The robot's lift has one bar on each side and one gear near the middle. Your shaft drives both bars from that gear, so that they rise together.

Positions run along the axis from the robot's middle. The gear is pinned at +6.2 mm, a small switch cam at -17.4, and the bars' hubs at ±108.9, all with 3 mm spring pins rated at 6.32 kN in double shear. Gear and hubs are bored 8.0 mm. The hubs' outer ends are at ±112.1. Plastic bushes with 8.05 mm bore carry the shaft at 97.5 to 103 on both sides. A third, at -13.5 to -8, sits in the lift motor's bracket, which rides on the shaft. Two bolts 94.5 mm behind the shaft keep the bracket from turning.

Peak torque is 6.6 N m. Normally each bar takes half, but a jam can put all of it on one. The swing is 81° at 23° a second. The bars are 120 mm long and must stay level with each other. Ten robots a year, indoors.

C45 steel bar is turned to length, cross drilled and ground to 7.95 mm. That slides through the 8.0 mm bores and runs in the bushes with 0.1 mm of play. A plain diameter lets gear, cam and hubs go on from the ends.

The pin holes are the weak spots. A 3 mm hole leaves about 67 mm³ of torsional section, so 6.6 N m on one side gives 98 N/mm² of shear, acceptable for C45. The gear's hole is also bent. The bracket's bolts hold the torque with 6.6 N m / 94.5 mm = 70 N, which lands on the shaft near the middle of its 200 mm span: 3.5 N m, or about 4 N m because the gear's teeth and the bracket's bush press 9 mm apart. The hole leaves about 18 mm³ against bending, so that gives 222 N/mm², and 280 N/mm² together with the shear. Normalised C45 yields at 340 N/mm², so the shaft holds, with a margin of 1.2. The pin sees 6.6 N m / 7.95 mm = 830 N on each shear face, against 3.16 kN.

The gear sits 6.2 mm off the middle, so one side is 12.4 mm longer. At half the torque each, that twists it by 0.0013 rad more, or 0.16 mm at the end of a 120 mm bar. The carriage stays level.

All four holes are drilled in the same direction, which sets both bars to one angle. The shaft is 224.2 mm long, flush with the hubs, and is blackened.

The model, in CadQuery:

```python
"""Cross shaft."""

import cadquery as cq

PIN_D = 3  # spring pins ISO 8752
RUNNING = 0.05  # comes off a shaft that turns in a reamed hole
HALF_WIDTH = 98
SHEET_T = 1.2
UPRIGHT_T = 4
UPRIGHT_OUT = HALF_WIDTH + UPRIGHT_T
WASHER_T, END_PLAY = 1, 0.4
BAR_AT = UPRIGHT_OUT + WASHER_T + END_PLAY
SHAFT_D = 8
BUSH_L = 5.5
BUSH_FLANGE_T = 1
HUB_L = 7.5
HUB_PIN = 4.3
SHAFT_HALF, SHAFT_PIN = BAR_AT + SHEET_T + HUB_L, BAR_AT + SHEET_T + HUB_PIN
GEAR_HUB_L = 8
GEAR_FACE = 8
PINION_FACE = 9
BRACKET_X = -12
BRACKET_T = 3
PINION_HUB_L = 2.7
PINION_X = BRACKET_X + BRACKET_T + PINION_HUB_L
GEAR_X = PINION_X + (PINION_FACE - GEAR_FACE) / 2
GEAR_END = GEAR_X + GEAR_FACE + GEAR_HUB_L
FINGER_T = 7
FINGER_X = BRACKET_X + BRACKET_T + BUSH_FLANGE_T - BUSH_L - END_PLAY - FINGER_T


def cross_hole(part, z, d):
    """A hole along y through the part being built."""
    return part.cut(cq.Workplane("XZ").center(0, z).circle(d / 2).extrude(50, both=True))


SHAFT_PINS = (-SHAFT_PIN, FINGER_X + FINGER_T / 2, GEAR_END - GEAR_HUB_L / 2, SHAFT_PIN)

shaft = (
    cq.Workplane("XY")
    .circle((SHAFT_D - RUNNING) / 2)
    .extrude(SHAFT_HALF, both=True)
    .faces("<Z or >Z")
    .edges()
    .chamfer(0.5)
)
for z in SHAFT_PINS:
    shaft = cross_hole(shaft, z, PIN_D)

result = shaft
```
